- Keeps one layer of a steel heat shield 11 mm away from the surface behind it, so that air can pass between.
- An M8 bolt runs through it and clamps the stack.
- One end may bear on a machined seat 15 mm across. Other ends bear on sheet steel with 9 mm holes.
- It carries the bolt's whole clamping force and must not settle when hot.
- It sits beside a gas cutting torch, in radiant heat, sparks and damp workshop air.
- Four per machine, 12,000 a year.

A plain sleeve is enough, drilled and parted from free-cutting steel bar in one set-up. Plastic would creep under the clamped bolt in this heat.

The length is the 11 mm air gap. The 8.5 mm bore passes the M8 bolt. The 14 mm outside stays within the 15 mm seat.

The 0.4 mm edge chamfers leave a contact ring from 9 to 13.2 mm against the sheet, or 73 mm². That is twice the M8 thread's stress area of 36.6 mm², so the contact pressure is half the bolt's tensile stress. Zinc plating covers the damp.

Both ends are alike, so it can't be fitted the wrong way round.

CAD program (build123d, mm):

```python
"""Shield spacer."""

from build123d import *

ORIGIN = (0, 0, 0)
UP = (0, 0, 1)
LEAD_IN = 0.4
SHIELD_GAP = 11


def outline(points, plane=Plane.XY):
    """A polygon; a third number rounds that corner."""
    with BuildSketch(plane) as sketch:
        turn = sum(a[0] * b[1] - b[0] * a[1] for a, b in zip(points, [*points[1:], points[0]]))
        Polygon(*[tuple(p[:2]) for p in (points if turn > 0 else points[::-1])], align=None)
        for x, y, radius in (p for p in points if len(p) == 3):
            fillet(sketch.vertices().sort_by_distance((x, y, 0))[0], radius)
    return sketch.sketch


def turned(profile, at=ORIGIN, along=UP, mode=Mode.ADD):
    """Revolves (radius, height) points about an axis; both ends are closed to it."""
    frame = Plane(at, z_dir=along)
    closed = [(0, profile[0][1])] * (profile[0][0] > 0) + list(profile) + [(0, profile[-1][1])] * (profile[-1][0] > 0)
    return revolve(outline(closed, Plane(at, frame.x_dir, -frame.y_dir)), Axis(at, along), mode=mode)


def steps(start, *runs, lead=LEAD_IN):
    """The profile of a stepped shaft from runs of (diameter, end), with both ends chamfered; a negative lead suits a bore."""
    points = []
    for d, end in runs:
        points += [(d / 2, start), (d / 2, end)]
        start = end
    if not lead:
        return points
    (r0, z0), (r1, z1) = points[0], points[-1]
    return [(r0 - lead, z0), (r0, z0 + abs(lead)), *points[1:-1], (r1, z1 - abs(lead)), (r1 - lead, z1)]


SPACER, SPACER_BORE = steps(0, (14, SHIELD_GAP)), 8.5

with BuildPart() as spacer:
    turned(SPACER)
    Hole(SPACER_BORE / 2)

result = spacer.part
```
